This is the folding arm for a quadcopter's front right and rear left corners, 400,000 a year. Datum: rotor axis, u outward along the arm, v to its left, z = 0 on the upper face; the underside is at -12, the root's at -9.6.

Hinge axis: (-71, -3.3). The body has a 4.75 bore above z = -1.7; a cover closing the arm's underside carries the lower pin. The arm swings 118°. Open, it meets a 5.2 post at (-71.7, 4.5) or (-62.5, 8.2); folded, a 5.2 post at (-61.3, -6.4) or a 3 post at (-61.3, -5.3). A spring nose 4.4 inboard of the hinge, at z -9.6 to -6.9, must hold both ends.

Inside: an 8 x 16 motor along u, from -9 to -25, at z = -6, needing air; two 4 x 2 bushes starting at z = -6.5 and -2.2; two 0.7 leads into the body. The motor's pinion turns a 14.8 crown wheel on the rotor's 1.97 shaft, below the bushes; the hub's 4.8 neck turns above them. Four 1.4 x 5 screws hold the cover, at (-10.8, ±6.1), (-43, 0) and (-64.6, 1.2). Landing: 12 N up at u = 4.2. Leave a place for a clip-on guard.

I make the arm an ABS channel, open below, with 1.1 mm walls. The pod's outer rim thickens to 2.6 mm beside the guard's notch, and the screw bosses at (-10.8, ±6.1) and (-43, 0) are solid above their holes, 3.1 and 3.8 mm thick; sink marks may show at all these places. Motor, bushes and leads all go in from the open side or from above, and a two-plate mould can form it.

Both bushes press into one central boss, in 3.95 mm seats, so the shaft's alignment comes from a single piece. Three saddles hold the motor, the first at its nose, nearest to the rotor that it drives. Six 2.9 mm holes above the can let air in.

At the hinge, a 4.6 mm trunnion with a 2.6 mm bore turns in the body and lets the leads through. The slit at u = -48 grips the leads one above the other: it is 0.6 mm wide, 0.1 mm less than a lead, and 1.9 mm deep, for the 1.4 mm that both take. A slit of 1.45 mm for both side by side would be 0.05 mm too wide to hold them. The band around the knuckle has two notches for the spring nose. Each touches one flank only, so the nose keeps pressing the arm against its stop. The root has a shoulder and a straight flank on one side and a scallop on the other, where the posts land.

Five ledges in the pod and two in the knuckle bear on the cover and share the landing load. The pod's rim has a notch for the guard.

The part in CadQuery (millimetres):

```python
"""Arm B, with x for u and y for v. It is drawn as its mirror image, with v reversed; the last step mirrors it into place."""

import math
import cadquery as cq

DRAFT = 1
PLAY = 0.2
RIB = 1.2
PILOT = 1.1
PILOT_DEEP = 5
BOSS = 3.6
HEAD_SUNK = 1.2
SPREAD, FOLD = 31.5, 118
ARM_WALL, ARM_HIGH, ARM_DRAFT = 1.1, 12, 0.7
PIVOT_U, PIVOT_V = -71, 3.3
TIP_HALF, STEP_HALF, STEP_NEAR, STEP_FAR = 5.5, 6, -51, -55
ROOT_TOP, ROOT_LOW = -1.9, -9.6
KNUCKLE_R, BAND_R, BAND_HIGH, BAND_SLOT_ANGLE = 4.2, 5, 2.7, 63  # the band's slots are open at the top
SHOULDER, SCALLOP = (2, -8.4), (9.7, 0.4)  # from the pivot
TRUNNION = 4.6
TRUNNION_BORE = 2.6
TRUNNION_HIGH = 2
KNUCKLE_LEDGE_IN, KNUCKLE_LEDGE_ANGLES = 1.8, (165, 240)
DETENT_AT = BAND_R + PLAY
NOSE_R, NOSE_FLAT, NOSE_PRELOAD, OPEN_FLANK, FOLDED_FLANK = 4.6, 0.6, 0.2, 55, 30  # its nose as seated
POD_R, POD_BORE, POD_LOW, CAP_R, CAP_TOP, CAP_DOME, POD_TOP = 9.9, 8.7, -ARM_HIGH, 8, 2.3, 0.4, 0.9
SKIRT_U, SKIRT_R, SKIRT_TOP, GUARD_RIB_ANGLE = 2.2, 9.3, -5.5, 28
VENT_D, VENT_US, VENT_V = 2.9, (-13.1, -18, -22.9), 2.35
POD_SCREW, BEAM_SCREW, ROOT_SCREW = (-10.8, 6.1), -43, (-64.6, -1.2)
CLAMP_U, CLAMP_V, CLAMP_SLIT = -48, -2.6, 0.6  # the slit is 0.1 narrower than a lead
COLLAR_IN = 7.7
COLLAR_TOP = -7
LEDGES = 5
LEDGE_ARC = 230
MOTOR_D = 8
MOTOR_LONG = 16
MOTOR_FACE = -9
MOTOR_Z = -6
SHAFT = 1.97
BUSH_D = 4
BUSH_LONG = 2
BUSH_ZS = (-6.5, -2.2)
PRESS = 0.05


def polar(radius, degrees, origin=(0, 0)):
    return origin[0] + radius * math.cos(math.radians(degrees)), origin[1] + radius * math.sin(math.radians(degrees))


def turned(point, degrees, origin=(0, 0)):
    return polar(point[1], degrees + 90, polar(point[0], degrees, origin))


def placed(solid, at, angle=0):
    return solid.moved(cq.Location(cq.Vector(*at, 0), cq.Vector(0, 0, 1), angle))


def prism(points, z0, z1):
    return cq.Workplane("XY", origin=(0, 0, z0)).polyline(points).close().extrude(z1 - z0)


def block(x0, x1, y0, y1, z0, z1, draft=0):
    """The rectangle at z0, drawn to z1; it narrows on the way by the draft."""
    inset = abs(z1 - z0) * math.tan(math.radians(draft))
    near, far = (
        [(x0 + i, y0 + i, z), (x1 - i, y0 + i, z), (x1 - i, y1 - i, z), (x0 + i, y1 - i, z)]
        for i, z in ((0, z0), (inset, z1))
    )
    loops = [near, far, *([near[k - 1], near[k], far[k], far[k - 1]] for k in range(4))]
    faces = [cq.Face.makeFromWires(cq.Wire.makePolygon([cq.Vector(*p) for p in loop], close=True)) for loop in loops]
    return cq.Solid.makeSolid(cq.Shell.makeShell(faces))


def peg(at, d, z0, z1, draft=0):
    """A round post or hole; it narrows from z0 to z1 by the draft."""
    high, base, way = abs(z1 - z0), cq.Vector(*at, z0), cq.Vector(0, 0, z1 - z0)
    if draft:
        return cq.Solid.makeCone(d / 2, d / 2 - high * math.tan(math.radians(draft)), high, base, way)
    return cq.Solid.makeCylinder(d / 2, high, base, way)


def along_y(profile, half):
    """An (x, z) outline drawn across the arm."""
    return cq.Workplane("XZ").polyline(profile).close().extrude(half, both=True)


def turned_solid(profile):
    """An (r, z) outline revolved about z; a third number rounds that corner."""
    face = cq.Face.makeFromWires(cq.Wire.makePolygon([cq.Vector(p[0], p[1], 0) for p in profile], close=True))
    for p in profile:
        if len(p) > 2:
            corner = min(face.Vertices(), key=lambda v: math.dist(v.toTuple()[:2], p[:2]))
            face = face.fillet2D(p[2], [corner])
    solid = cq.Solid.revolve(face, 360, cq.Vector(0, 0, 0), cq.Vector(0, 1, 0))
    return solid.moved(cq.Location(cq.Vector(0, 0, 0), cq.Vector(1, 0, 0), 90))


def nose(tip, open_play=0, folded_play=0):
    """The detent's nose, as (radius from the pivot, way toward the fixed end of its spring). Its steep flank holds the arm open."""
    out = DETENT_AT + 0.3
    near, far = NOSE_FLAT / 2 + open_play, -NOSE_FLAT / 2 - folded_play
    return [(tip, near), (out, near + (out - tip) / math.tan(math.radians(OPEN_FLANK))), (out, far - (out - tip) / math.tan(math.radians(FOLDED_FLANK))), (tip, far)]


def detent_notches():
    """Each notch touches the nose with one flank only, which presses the arm against its stop."""
    deeper = NOSE_PRELOAD + 0.05
    open_run, folded_run = (deeper / math.tan(math.radians(angle)) for angle in (OPEN_FLANK, FOLDED_FLANK))
    notches = {180 + SPREAD: nose(NOSE_R - deeper, -open_run, 0.05), 180 + SPREAD - FOLD: nose(NOSE_R - deeper, 0.15, -folded_run)}
    return [[root(*turned((r, -t), angle)) for r, t in points] for angle, points in notches.items()]


def root(s, t):
    return PIVOT_U + s, PIVOT_V + t


def shifted(a, b, by):
    """The line from a to b, moved to its right."""
    long = math.dist(a, b)
    dx, dy = by * (b[1] - a[1]) / long, -by * (b[0] - a[0]) / long
    return (a[0] + dx, a[1] + dy), (b[0] + dx, b[1] + dy)


def crossing(first, second):
    """Where two lines meet."""
    (ax, ay), (bx, by) = first
    (cx, cy), (dx, dy) = second
    ux, uy, vx, vy = bx - ax, by - ay, dx - cx, dy - cy
    t = ((cx - ax) * vy - (cy - ay) * vx) / (ux * vy - uy * vx)
    return ax + t * ux, ay + t * uy


def on_circle(line, centre, radius, near):
    """Where a line meets a circle, at the side of the point near."""
    a, b = line
    long = math.dist(a, b)
    ux, uy = (b[0] - a[0]) / long, (b[1] - a[1]) / long
    along = (centre[0] - a[0]) * ux + (centre[1] - a[1]) * uy
    foot = a[0] + along * ux, a[1] + along * uy
    half = math.sqrt(radius**2 - math.dist(foot, centre) ** 2)
    return min(((foot[0] + h * ux, foot[1] + h * uy) for h in (half, -half)), key=lambda p: math.dist(p, near))


def arm_plan(wall=0, grow=0):
    """Beam, root and knuckle from above; one side of the root ends in a shoulder, the other is scalloped. All sides move out by grow."""
    radius, corner = KNUCKLE_R - wall, -math.degrees(math.acos(SHOULDER[0] / KNUCKLE_R))
    start, end, step = root(*polar(radius, corner)), root(*polar(radius, 50)), (STEP_FAR + 0.5 + wall / 3, STEP_HALF - wall)
    neck = [root(SHOULDER[0] + wall, polar(KNUCKLE_R, corner)[1] + wall * 1.1)] if wall else []
    points = [start, *neck, root(SHOULDER[0] + wall, SHOULDER[1] + wall), (STEP_FAR, wall - STEP_HALF), (0, wall - TIP_HALF), (0, TIP_HALF - wall), step]

    dip = root(SCALLOP[0], SCALLOP[1] - wall)
    scallop = cq.Edge.makeThreePointArc(cq.Vector(*step), cq.Vector(*dip), cq.Vector(*end))
    hollow = scallop.arcCenter().toTuple()[:2]
    hollow_r = math.dist(hollow, dip)

    sides = [shifted(a, b, grow) for a, b in zip(points, points[1:])]
    corners = [
        on_circle(sides[0], root(0, 0), radius + grow, start),
        *(crossing(a, b) for a, b in zip(sides, sides[1:])),
        on_circle(sides[-1], hollow, hollow_r - grow, step),
    ]
    dip = tuple(d + (h - d) * grow / hollow_r for d, h in zip(dip, hollow))
    end = root(*polar(radius + grow, 50))

    corners = [cq.Vector(*p) for p in corners]
    edges = [cq.Edge.makeLine(a, b) for a, b in zip(corners, corners[1:])]
    edges.append(cq.Edge.makeThreePointArc(corners[-1], cq.Vector(*dip), cq.Vector(*end)))
    edges.append(cq.Edge.makeThreePointArc(cq.Vector(*end), cq.Vector(*root(-radius - grow, 0)), corners[0]))
    return cq.Wire.assembleEdges(edges)


def arm_prism(wall, z0, z1, draft):
    """The arm's plan at z0, drawn to z1; it narrows on the way by the draft."""
    grow = -abs(z1 - z0) * math.tan(math.radians(draft))
    ends = [arm_plan(wall, g).moved(cq.Location(cq.Vector(0, 0, z))) for g, z in ((0, z0), (grow, z1))]
    return cq.Workplane(obj=cq.Solid.makeLoft(ends, True))


def under_arm(lift=0):
    """All that lies below the arm's underside, which rises in a ramp to the root."""
    line = [(40, -ARM_HIGH), (STEP_NEAR + 3, -ARM_HIGH), (STEP_NEAR - 1, ROOT_LOW), (-110, ROOT_LOW)]
    return along_y([*((u, z + lift) for u, z in line), (-110, -70), (40, -70)], 40)


def over_root(wall=0):
    """The slanted step down to the root."""
    slant = math.degrees(math.atan2(STEP_NEAR - STEP_FAR, 2 * STEP_HALF))
    step = along_y([(wall / 2, -wall), (wall / 2, 5), (-40, 5), (-40, ROOT_TOP - wall), (wall / 2 - 1.7, ROOT_TOP - wall)], 25)
    return step.rotate((0, 0, 0), (0, 0, 1), -slant).translate(((STEP_NEAR + STEP_FAR) / 2, 0, 0))


def arm_room(wall):
    bore = POD_BORE + ARM_WALL - wall
    pod = turned_solid([(0, CAP_TOP - wall), (WELL_D / 2 + 1.4, CAP_TOP - wall), (CAP_R - wall - 0.6, CAP_TOP - CAP_DOME - wall), (CAP_R - wall, POD_TOP - wall), (bore, POD_TOP - wall), (bore + 0.21, POD_LOW - 1), (0, POD_LOW - 1)])
    return arm_prism(wall, -wall, POD_LOW - 1, -ARM_DRAFT).cut(over_root(wall)).union(pod)


def ears():
    """The cover's two ears, raised so that the screws' heads lie flush with the underside."""
    wide = BOSS + 0.2
    return (
        cq.Workplane("XY", origin=(0, 0, POD_LOW))
        .pushPoints([(POD_SCREW[0], side * (4.9 + POD_SCREW[1]) / 2) for side in (1, -1)])
        .slot2D(POD_SCREW[1] - 4.9 + wide, wide, 90)
        .extrude(HEAD_SUNK + ARM_WALL)
    )


def cover_seat():
    return (
        arm_prism(ARM_WALL - 0.15, POD_LOW, 0, ARM_DRAFT)
        .union(peg((0, 0), 2 * (POD_BORE + 0.18), POD_LOW, 0, ARM_DRAFT))
        .intersect(under_arm(ARM_WALL))
    )


def arm_screws():
    return [(POD_SCREW[0], side * POD_SCREW[1], POD_LOW + HEAD_SUNK) for side in (1, -1)] + [(BEAM_SCREW, 0, HEAD_SUNK - ARM_HIGH), (*ROOT_SCREW, ROOT_LOW + HEAD_SUNK)]


def motor_can():
    return cq.Solid.makeCylinder(MOTOR_D / 2, MOTOR_LONG, cq.Vector(MOTOR_FACE - MOTOR_LONG, 0, MOTOR_Z), cq.Vector(1, 0, 0))


CRADLE_US = [MOTOR_FACE - RIB / 2, *((a + b) / 2 for a, b in zip(VENT_US, VENT_US[1:]))]  # the first saddle holds the can's nose, next to the mesh
WELL_D = 5.6


def pod_core(wall):
    """The well under the hub and the boss that holds both bushes."""
    well, boss = WELL_D / 2 + wall, BUSH_D / 2 + wall
    return turned_solid([(0, 4), (well + 0.1, 4), (well, -0.3 - wall), (boss + 0.1, -0.3 - wall), (boss, BUSH_ZS[0] + 1.2 - wall), (0, BUSH_ZS[0] + 1.2 - wall)])


def arm_inside():
    """All that stands inside the arm's room."""
    inside = cq.Workplane(obj=pod_core(ARM_WALL))
    for u in CRADLE_US:
        inside = inside.union(block(u - RIB / 2, u + RIB / 2, -7, 7, 0, MOTOR_Z - 1.5, 0.6))
    back = MOTOR_FACE - MOTOR_LONG - 0.1
    inside = (
        inside.union(block(MOTOR_FACE - 0.3, MOTOR_FACE + RIB - 0.2, -7, 7, 0, MOTOR_Z + 2, 0.6))
        .union(block(back - RIB, back, -7, 7, 0, MOTOR_Z + 2, 0.6))
        .cut(motor_can())
        .cut(block(MOTOR_FACE - MOTOR_LONG, MOTOR_FACE, -MOTOR_D / 2, MOTOR_D / 2, MOTOR_Z, -14, -1))
    )
    ledge = block(COLLAR_IN - 0.2, POD_R, -RIB / 2, RIB / 2, COLLAR_TOP, POD_TOP, -0.6)
    for i in range(LEDGES):
        inside = inside.union(placed(ledge, (0, 0), -LEDGE_ARC / 2 + i * LEDGE_ARC / (LEDGES - 1)))  # the cover's collar bears on these
    ledge = block(KNUCKLE_LEDGE_IN, KNUCKLE_R, -RIB / 2, RIB / 2, ROOT_LOW + HEAD_SUNK + ARM_WALL, 0, -0.6)
    for angle in KNUCKLE_LEDGE_ANGLES:
        inside = inside.union(placed(ledge, root(0, 0), angle))  # the cover's end bears on these, so that a landing doesn't bend its pivot pin over
    for u, v, z in arm_screws()[2:]:
        inside = inside.union(peg((u, v), BOSS, z + ARM_WALL, 0, -0.6))
    inside = inside.union(block(CLAMP_U - RIB / 2, CLAMP_U + RIB / 2, -7, 7, 0, MOTOR_Z - 1.5, 0.6))  # its slit grips the motor's leads, one above the other
    inside = inside.cut(block(CLAMP_U - RIB, CLAMP_U + RIB, CLAMP_V - CLAMP_SLIT / 2, CLAMP_V + CLAMP_SLIT / 2, MOTOR_Z + 0.4, MOTOR_Z - 2))
    for side in (1, -1):
        inside = inside.union(peg((POD_SCREW[0], side * POD_SCREW[1]), BOSS - 0.2, POD_LOW - 1, 0, -0.6))
    return inside


def arm():
    body = arm_prism(0, 0, POD_LOW, -ARM_DRAFT).cut(over_root())
    body = body.union(turned_solid([(0, CAP_TOP), (WELL_D / 2 + 1, CAP_TOP), (CAP_R, CAP_TOP - CAP_DOME, 0.9), (CAP_R + 0.1, POD_TOP), (POD_R, POD_TOP, 0.6), (POD_R + 0.2, POD_LOW), (0, POD_LOW)]))
    skirt = cq.Workplane(obj=peg((SKIRT_U, 0), 2 * SKIRT_R, SKIRT_TOP, POD_LOW, -ARM_DRAFT))
    body = body.union(skirt.cut(block(POD_R + 0.5, 14, -2.4, 2.4, POD_LOW, 0, -3)))  # with the notch for an optional guard

    guard_rib = turned_solid([(0, -0.6), (0.9, -0.6, 0.7), (1, SKIRT_TOP - 0.5), (0, SKIRT_TOP - 0.5)])
    screw_boss = turned_solid([(0, -3), (1.3, -3, 0.3), (1.35, -7.5), (BOSS / 2 - 0.05, -7.5, 0.3), (BOSS / 2, POD_LOW), (0, POD_LOW)])
    for side in (1, -1):
        for bead in (-4.3, 4.3):
            body = body.union(placed(guard_rib, polar(POD_R - 0.1, side * GUARD_RIB_ANGLE + bead)))
        body = body.union(peg((-7.6, side * 6.3), 1.8, 0.2, POD_LOW, -ARM_DRAFT))
        body = body.union(placed(screw_boss, (POD_SCREW[0], side * POD_SCREW[1])))

    band = cq.Workplane(obj=peg(root(0, 0), 2 * BAND_R, ROOT_LOW, ROOT_LOW + BAND_HIGH, DRAFT))
    band_slot = [root(*turned((r, t), BAND_SLOT_ANGLE)) for r, t in ((NOSE_R, -0.55), (6, -0.55), (6, 0.55), (NOSE_R, 0.55))]
    for notch in (*detent_notches(), band_slot):
        band = band.cut(prism(notch, ROOT_LOW, ROOT_LOW + BAND_HIGH))
    body = body.union(band)

    trunnion = cq.Workplane(obj=peg(root(0, 0), TRUNNION, ROOT_TOP, ROOT_TOP + TRUNNION_HIGH, DRAFT))
    body = body.union(trunnion.edges(">Z").chamfer(0.3))

    body = body.cut(arm_room(ARM_WALL).cut(arm_inside()))
    body = body.cut(under_arm()).cut(cover_seat()).cut(ears())

    vent = turned_solid([(0, 0.1), (VENT_D / 2 + 0.25, 0.1), (VENT_D / 2, -0.2), (VENT_D / 2 - 0.04, -ARM_WALL - 0.1), (0, -ARM_WALL - 0.1)])
    for u in VENT_US:
        for side in (1, -1):
            body = body.cut(placed(vent, (u, side * VENT_V)))

    body = (
        body.cut(peg(root(0, 0), TRUNNION_BORE, -4, 1, -0.6))
        .cut(peg((0, 0), WELL_D, -0.3, CAP_TOP, -2))
        .cut(peg((0, 0), SHAFT + 0.6, BUSH_ZS[0] + BUSH_LONG, BUSH_ZS[1], 1))
    )
    for z in BUSH_ZS:
        body = body.cut(peg((0, 0), BUSH_D - PRESS, z, z + BUSH_LONG))
    for u, v, z in arm_screws():
        body = body.cut(peg((u, v), PILOT, z, z + PILOT_DEEP + 0.5))
    return body


result = arm().mirror("XZ")
```
